- Output of a robot wrist joint: links the gear to the next module. 9,000 a year.
- Datum: seam plane z = 0, with z toward the gear.
- Gear: face at z = 6.5, 50 mm across, eight M3 threads on a 44 mm circle from 22.5°, a 36 x 1 O-ring.
- Motor shaft bearing: 26 mm across, 5 mm wide, ends at z = 6.5, must float 0.3 mm.
- A hollow axle of 12.06 mm is pressed in.
- Next module: recess 69 mm wide, 5 mm deep. Eight M3 hexagon screws with 6 mm washers already stand in it on a 60 mm circle, at 45, 75, 105 and 135° and opposite. They can be reached only from the side, below z = 6.5. A radial M2.5 lock screw enters at 0°, z = -2.5.
- Seal ring: 71.6 mm bore, down to z = 1.5.
- Torque 28 N m at peak, 53 N m when the brake slips.

The gear closes one side and the next module the other, so the seam's screws have to be tightened from outside. I give the flange keyholes: 6.8 mm eyes pass the washers, and a 12° twist brings the screws into 3.4 mm slots.

The metal under the heads ends at z = 2.4, which leaves 4.1 mm for a flat spanner. The inner boss is 52.4 mm across, so the heads clear it.

A 68.94 mm spigot centres the next module. A pilot 2 mm deep centres the gear. The gear's eight M3 sit in counterbores with their heads 1.5 mm below the spigot's face. At about 2.17 kN each they hold 8 x 2,170 x 0.15 x 0.022 = 57 N m, just over the 53 of a slipping brake.

The bearing seat is 5.3 mm deep for its float. I turn the flange from 6061-T6, as all its fits share one axis, and mill the keyholes.

The model, in CadQuery:

```python
"""Small output flange."""

from math import cos, dist, radians, sin
import cadquery as cq

SLIP = 0.03
BEARING_PLAY = 0.012
LEAD_IN, END_PLAY = 0.5, 0.3
PITCH = {2.5: 0.45, 3: 0.5, 4: 0.7, 5: 0.8, 6: 1, 8: 1.25}
CLEARANCE = {3: 3.4, 4: 4.5, 5: 5.5, 6: 6.6, 8: 8.5}
TAP_RUN_OUT = 1.6  # pitches of drilled hole under a thread
SPIGOT, LIP = 5, 3
COLLAR_GAP, COLLAR = 0.1, 2.4
NOSE_STEP = 1.7
COLLAR_RIM = 1.4
LOCK_M = 2.5
LOCK_DEPTH = 4.6

r = 37.5
m = 3
seam_r, seam_spread = 30, (-45, -15, 15, 45)
keyhole, twist = 6.8, 12
gear_z = 6.5
spline_r = 25
gear_screws = 8
out_screw_r, out_seat = 22, -0.5
flange_seal, seal_groove = (36, 1), (1.5, 0.8)
bearing, axle_bearing = (17, 26, 5), (12, 21, 5)

spigot_r = r - LIP
nose_r = r - NOSE_STEP
front_z = gear_z - bearing[2] - END_PLAY
hub_z = front_z - 0.5
bearing_seat_r = bearing[1] / 2 + BEARING_PLAY
lip_r = bearing[1] / 2 - 1.5
axle_r = axle_bearing[0] / 2
seam_angles = [side + a for side in (90, 270) for a in seam_spread]
boss_r, pilot_z = spline_r + 1.2, gear_z + 2


def polar(r, angle):
    return (r * cos(radians(angle)), r * sin(radians(angle)))


def chamfered(corners):
    """The points of a closed outline whose corners are (r, z) or (r, z, chamfer)."""
    points = []
    for before, corner, after in zip(corners[-1:] + corners, corners, corners[1:] + corners[:1]):
        if len(corner) == 2:
            points.append(corner)
            continue
        r, z, size = corner
        for other in (before, after):
            share = size / dist((r, z), other[:2])
            points.append((r + (other[0] - r) * share, z + (other[1] - z) * share))
    return points


def turned(corners):
    return cq.Workplane("XZ").polyline(chamfered(corners)).close().revolve(360, (0, 0), (0, 1))


flange = turned([
    (axle_r, -SPIGOT, 0.3),
    (spigot_r - SLIP, -SPIGOT, LEAD_IN), (spigot_r - SLIP, COLLAR_GAP),
    (r, COLLAR_GAP, 0.3), (r, COLLAR_RIM, 0.2),
    (nose_r, COLLAR_RIM), (nose_r, COLLAR, 0.1),
    (boss_r, COLLAR), (boss_r, pilot_z), (spline_r, pilot_z, 0.3), (spline_r, gear_z),
    (bearing_seat_r, gear_z, LEAD_IN), (bearing_seat_r, front_z),
    (lip_r, front_z), (lip_r, hub_z), (axle_r, hub_z, 0.2),
])

# keyholes
inner, outer = seam_r - CLEARANCE[m] / 2, seam_r + CLEARANCE[m] / 2
slot = (
    cq.Workplane("XY", origin=(0, 0, -SPIGOT))
    .moveTo(*polar(inner, twist))
    .threePointArc(polar(inner, twist / 2), (inner, 0))
    .tangentArcPoint((outer, 0), relative=False)
    .threePointArc(polar(outer, twist / 2), polar(outer, twist))
    .close()
    .extrude(SPIGOT + COLLAR)
)
entry = (
    cq.Workplane("XY", origin=(0, 0, -SPIGOT))
    .pushPoints([polar(seam_r, twist)])
    .circle(keyhole / 2)
    .extrude(SPIGOT + COLLAR)
)
key = slot.union(entry)
for a in seam_angles:
    flange = flange.cut(key.rotate((0, 0, 0), (0, 0, 1), a))

# tapped hole for the lock screw
lock = cq.Workplane("YZ", origin=(spigot_r, 0, -SPIGOT / 2))
flange = flange.cut(lock.circle(LOCK_M / 2).extrude(-LOCK_DEPTH))
flange = flange.cut(
    lock.circle((LOCK_M - PITCH[LOCK_M]) / 2).extrude(-(LOCK_DEPTH + TAP_RUN_OUT * PITCH[LOCK_M]))
)

# seal groove
middle, (width, depth) = sum(flange_seal) / 2, seal_groove
flange = flange.cut(
    cq.Workplane("XY", origin=(0, 0, gear_z - depth))
    .circle(middle + width / 2)
    .circle(middle - width / 2)
    .extrude(depth)
)

# output screws, heads sunk from below
result = (
    flange.faces("<Z")
    .workplane(origin=(0, 0, -SPIGOT))
    .polarArray(out_screw_r, 180 / gear_screws, 360, gear_screws)
    .cboreHole(CLEARANCE[m], 2 * m, out_seat + SPIGOT)
)
```
